Please design the motor pinion for the axis that turns the tool flange of a palletizing robot. It meshes with a wheel of 80 teeth, module 2, 20° pressure angle, at 100 mm axis distance.

All heights are below the motor's flange face. The wheel's teeth lie from 28 to 44 mm. The motor shaft has six splines, 16 mm root, 20 mm outside and 4 mm wide, from a shoulder at 18 mm to its end at 40 mm, with an M6 thread in the end. An M6 bolt with a 22 by 2 mm washer holds the pinion. Motor and pinion go in together through a 52 mm hole that is 50 mm deep.

Peak torque is 25 N m, and top speed about 4,030 rpm, in oil. The wheel's teeth are thinned by 0.1 mm, and seat tolerances can use up 0.15 mm of backlash. Yearly need: 600.

An axis distance of 100 mm gives 20 teeth, so the pinion is 44 mm across its tips and passes the 52 mm hole. It is 28 mm long, from the shaft's shoulder to 46 mm, and covers the wheel's whole width.

The plain bore of 16.02 mm centres it on the spline roots. The spline slots have 0.08 mm of play on each flank, so they carry torque without fighting the bore. A recess 23 mm wide and 5 mm deep takes the washer. Its floor lies 1 mm beyond the shaft's end, so the bolt clamps the pinion against the shoulder and not the washer against the shaft.

Tooth force is 25 / 0.020 = 1,250 N. The blank is turned from 16MnCr5, broached, hobbed and case-hardened for the flanks, and its bore is ground. Teeth thinned by 0.1 mm make 0.2 mm of backlash with the wheel.

The part in CadQuery (millimetres):

```python
"""A6 pinion, for the axis that turns the tool flange. z = 0 is the end with the recess, 46 mm below the motor's flange face, and z runs up toward the motor."""

import math
import cadquery as cq

MOTOR = {"shaft": 20, "root": 16, "tooth": 4, "reach": 40}
SPLINE_PLAY = 0.08
STAGE = {"module": 2, "pinion": 20, "pinion_w": 28, "pinion_z": -46}
BACKLASH = 0.05  # off the teeth of each gear, in modules: 0.3 mm on A1 and 0.2 on A6, of which the seats' tolerances take 0.18 and 0.15 at most
EDGE = 0.5


def half_section(outside, bore, recess, sunk, width):
    """What a turned piece is revolved from."""
    return [
        (recess / 2 + EDGE, 0),
        (outside / 2 - EDGE, 0),
        (outside / 2, EDGE),
        (outside / 2, width - EDGE),
        (outside / 2 - EDGE, width),
        (bore / 2 + EDGE, width),
        (bore / 2, width - EDGE),
        (bore / 2, sunk + EDGE),
        (bore / 2 + EDGE, sunk),
        (recess / 2, sunk),
        (recess / 2, EDGE),
    ]


def spline_section(shaft, tooth, play=0):
    """The corners of six straight-sided splines, with that play on each flank."""
    half, tip = tooth / 2 + play, shaft / 2 + 0.3
    points = []
    for k in range(6):
        c, s = math.cos(math.radians(60 * k)), math.sin(math.radians(60 * k))
        for x, y in ((tip, -half), (tip, half), (half * math.sqrt(3), half)):
            points.append((x * c - y * s, x * s + y * c))
    return points


def toothed(plane, module, teeth):
    """The outline of an involute spur gear of 20 degrees, with a tooth on x."""
    pitch, pressure = module * teeth / 2, math.radians(20)
    base, root, tip = pitch * math.cos(pressure), pitch - 1.25 * module, pitch + module + 0.3
    middle = 0.6 * base + 0.4 * tip

    def half_angle(r):
        roll = math.acos(min(base / r, 1))
        return (math.pi / 2 - BACKLASH) * module / (2 * pitch) + math.tan(pressure) - pressure - math.tan(roll) + roll

    def spot(r, side, tooth):
        angle = 2 * math.pi * tooth / teeth + side * half_angle(r)
        return (r * math.cos(angle), r * math.sin(angle))

    profile = plane.moveTo(*spot(root, -1, 0))
    for k in range(teeth):
        if k > 0:
            profile = profile.lineTo(*spot(root, -1, k))
        profile = (
            profile.lineTo(*spot(base, -1, k))
            .threePointArc(spot(middle, -1, k), spot(tip, -1, k))
            .lineTo(*spot(tip, 1, k))
            .threePointArc(spot(middle, 1, k), spot(base, 1, k))
            .lineTo(*spot(root, 1, k))
        )
    return profile.close()


module, teeth, width = STAGE["module"], STAGE["pinion"], STAGE["pinion_w"]
sunk = -MOTOR["reach"] - 1 - STAGE["pinion_z"]

blank = (
    cq.Workplane("XZ")
    .polyline(half_section(module * (teeth + 2), MOTOR["root"] + 0.02, 23, sunk, width))
    .close()
    .revolve(360, (0, 0), (0, 1))
)
gear = toothed(cq.Workplane("XY", origin=(0, 0, -1)), module, teeth).extrude(width + 2)
splines = (
    cq.Workplane("XY")
    .polyline(spline_section(MOTOR["shaft"], MOTOR["tooth"], SPLINE_PLAY))
    .close()
    .extrude(width)
)

result = blank.intersect(gear).cut(splines)
```
